- Front handle of a drive carrier: draws it into its connector and pries it out. 20 000 a year.
- Datum: x from the carrier's middle, y back from the handle's face, z from mid height; carrier home.
- Pivot: 1.95 mm pin at x 32, y 5.5, in ears 11.5 apart; its head, 3 mm across, lies at z 7.1 to 7.8. A torsion spring on the pin, within z ±2.6, opens the lever. A stop allows 85 degrees.
- Fixed strike: x from 35.85, z ±7.8, faces at y 1.7 and 2.5.
- Connector: 59 N each way over 4.2 mm. Hand: 20 N at most.
- Release button: right edge x −23.1, 1.2 thick. Pressed, the edge moves 1.2 left.
- Carrier's opening: 18.4 high, right edge at x 35.85, notched to x 38.6 over z ±7.5. Behind the lever: two posts at y 1.5, and a grille 14.2 high at y 4.
- Light: 1.8 × 1.4 mm, at x −19.5, z 0.
- The drive's cooling air enters here.

With the free end at x −22.8, the hand has 54.8 mm of arm. The claws bear on the strike's back at 4.8 mm from the pin, and never at more than 5.3 mm, so 59 N takes 5.7 N before friction. A heel beside the pivot pushes on the strike's front and moves the carrier 6.4 mm over the full swing, more than the connector's 4.2 mm.

Claws, heel, catch and handle come as one zinc die casting, painted, with the pivot reamed. Two slides form the claws' throats.

The face is 17 mm high and only 1.2 mm thick, so rims stiffen it. They deepen to 6.5 mm toward the pivot, where 20 N on the end gives about 55 MPa, and they pass above and below the grille. Pushed, the face comes to rest on the posts after 0.3 mm.

The catch reaches 0.8 mm behind the button and has a ramp on its back for shutting. Thirty-three slots admit air, and a small window shows the light.

CAD program (CadQuery, mm):

```python
"""Lever."""

import math
import cadquery as cq

T = 0.8  # thickness of the strike
FACE_H = 17
FACE_T = 1.2
FACE_R = 1.1
DRAFT = 1.5
CORE_DRAFT = 2
RIM_DEPTH, RIM_DEEPEST, PAD_X, PAD_T = 3.4, 6.5, 24.5, 2.2
LEVER_X, HEEL_X, HEEL_H, HEEL_R = (-22.8, 31.8), 35.1, 14, 0.3
SLOT, SLOT_PITCH, SLOT_COUNT, SLOT_X, POCKET_W, END_POCKET = (5, 1.7), (6, 2.7), 7, 3, 2.2, 22.5
LAMP_X = SLOT_X - END_POCKET
BUTTON_X = (-32.9, -23.1)
PIVOT_D = 2
PIN_Y = 5.5
LEVER_PIN_X = 32
LUG_R = 2.2
LUG_Z = (2.6, 5.75)
CLAW_REACH, CLAW_R, CLAW_TOP, CLAW_THROAT, CLAW_BACK = 4.8, 0.7, 5.5, (2.9, -1), (4.6, 0.6)  # from the pivot
CATCH = 0.8
CATCH_H = 3.4
STRIKE_Y = 1.7


def lugs(blank, heights, root, angle):
    """A mirrored pair of cast lugs, drafted from the plane y = root."""
    bottom, top = heights
    rise = 10
    lean = rise * math.tan(math.radians(angle))
    drafted = (
        cq.Workplane("YZ")
        .polyline([(root, bottom), (root + rise, bottom + lean), (root + rise, top - lean), (root, top)])
        .close()
        .extrude(2 * LEVER_PIN_X)
    )
    return blank.intersect(drafted).mirror("XY", union=True)


def face_plate(left, right, depth):
    """The channel that lever and button share: a face with a rim above and below."""
    h, lean = FACE_H / 2, (depth - FACE_T) * math.tan(math.radians(DRAFT))
    return (
        cq.Workplane("YZ", origin=(left, 0, 0))
        .moveTo(0, 0)
        .lineTo(FACE_T, 0)
        .lineTo(FACE_T, h - 1.1)
        .lineTo(depth, h - 1.1 + 1.5 * lean)
        .lineTo(depth, h - lean)
        .lineTo(FACE_T, h)
        .lineTo(FACE_R, h)
        .tangentArcPoint((0, h - FACE_R), relative=False)
        .close()
        .extrude(right - left)
        .mirror("XY", union=True)
    )


def slots(pitch, count, size, radius):
    """A centred grid of rounded slots."""
    return cq.Sketch().rarray(*pitch, *count).rect(*size).reset().vertices().fillet(radius)


def cast_lever():
    """Origin: on its face, at the carrier's middle and mid height."""
    left, right = LEVER_X
    tip = BUTTON_X[1] - CATCH
    pivot = cq.Workplane("XY", origin=(LEVER_PIN_X, PIN_Y, LUG_Z[0]))

    knuckle_h = LUG_Z[1] - LUG_Z[0]
    knuckle = pivot.circle(LUG_R).extrude(knuckle_h).union(
        pivot.polyline([(-7, FACE_T - PIN_Y), (0.5, FACE_T - PIN_Y), (0.8, 0), (-1.6, 1.5)])
        .close()
        .extrude(knuckle_h)
    )

    # its round nose bears on the back of the strike and draws the carrier home
    def nose(angle):
        a = math.radians(angle)
        return (CLAW_REACH + CLAW_R * math.cos(a), STRIKE_Y + T + CLAW_R - PIN_Y + CLAW_R * math.sin(a))

    claw = (
        pivot.moveTo(*nose(215))
        .threePointArc(nose(295), nose(375))
        .lineTo(*CLAW_BACK)
        .lineTo(0, LUG_R - 0.2)
        .lineTo(0, CLAW_THROAT[1])
        .lineTo(*CLAW_THROAT)
        .close()
        .extrude(CLAW_TOP - LUG_Z[0])
    )

    # the rims deepen toward the pivot and stop short of the pin's head
    rims = (
        cq.Workplane("XY")
        .polyline([
            (left, 0), (right, 0), (right, RIM_DEPTH), (LEVER_PIN_X - 1.7, RIM_DEPTH),
            (LEVER_PIN_X - 2, RIM_DEEPEST), (SLOT_X, RIM_DEEPEST), (left, RIM_DEPTH),
        ])
        .close()
        .extrude(FACE_H, both=True)
    )
    lever = face_plate(left, right, RIM_DEEPEST).intersect(rims)

    # pads tie the rims to the knuckles
    pads = (
        cq.Workplane("XY")
        .box(right - PAD_X, PAD_T - FACE_T, FACE_H / 2 - 0.5 - (LUG_Z[0] + 0.5), centered=False)
        .translate((PAD_X, FACE_T, LUG_Z[0] + 0.5))
        .mirror("XY", union=True)
    )
    lever = lever.union(pads)

    # pries the carrier out against the strike
    heel = (
        cq.Sketch()
        .polygon([
            (right, 0), (HEEL_X, 0), (HEEL_X, 2 * HEEL_R),
            (LEVER_PIN_X + 0.5, FACE_T), (right, FACE_T), (right, 0),
        ])
        .vertices(">X")
        .fillet(HEEL_R)
    )
    lever = lever.union(cq.Workplane("XY").placeSketch(heel).extrude(HEEL_H / 2, both=True))

    for blank, top in ((knuckle, LUG_Z[1]), (claw, CLAW_TOP)):
        lever = lever.union(lugs(blank, (LUG_Z[0], top), FACE_T, DRAFT))

    # the catch hooks behind the button; its back is a ramp
    catch = (
        cq.Workplane("XY")
        .polyline([
            (left + 1.9, FACE_T), (left + 1.8, 3.4), (left + 0.4, 3.4), (tip, FACE_T + 0.4),
            (tip, FACE_T + 0.05), (left, FACE_T + 0.05), (left, FACE_T),
        ])
        .close()
        .extrude(CATCH_H / 2, both=True)
    )
    lever = lever.union(catch)

    pitch_x, pitch_z = SLOT_PITCH
    through = (
        cq.Workplane("XZ", origin=(SLOT_X, 0, 0))
        .placeSketch(
            slots((pitch_x, 2 * pitch_z), (SLOT_COUNT, 3), SLOT, 0.6),
            slots((pitch_x, 2 * pitch_z), (SLOT_COUNT - 1, 2), SLOT, 0.6),
        )
        .extrude(-FACE_T, taper=CORE_DRAFT)
    )
    lamp = (
        cq.Workplane("XZ", origin=(LAMP_X, 0, 0))
        .placeSketch(cq.Sketch().rect(POCKET_W, SLOT[1] + 0.2).vertices().fillet(0.3))
        .extrude(-FACE_T, taper=CORE_DRAFT)
    )
    # blind slots carry the pattern on
    blind = (
        cq.Workplane("XZ", origin=(SLOT_X, 0, 0))
        .placeSketch(
            slots((2 * END_POCKET, 2 * pitch_z), (2, 3), (POCKET_W, SLOT[1]), 0.5),
            slots((SLOT_COUNT * pitch_x, 2 * pitch_z), (2, 2), SLOT, 0.5),
        )
        .extrude(-0.4, taper=10)
    )
    return lever.cut(through).cut(lamp).cut(blind)


pivot_hole = (
    cq.Workplane("XY", origin=(LEVER_PIN_X, PIN_Y, 0))
    .circle(PIVOT_D / 2)
    .extrude(FACE_H, both=True)
)

result = cast_lever().cut(pivot_hole)
```
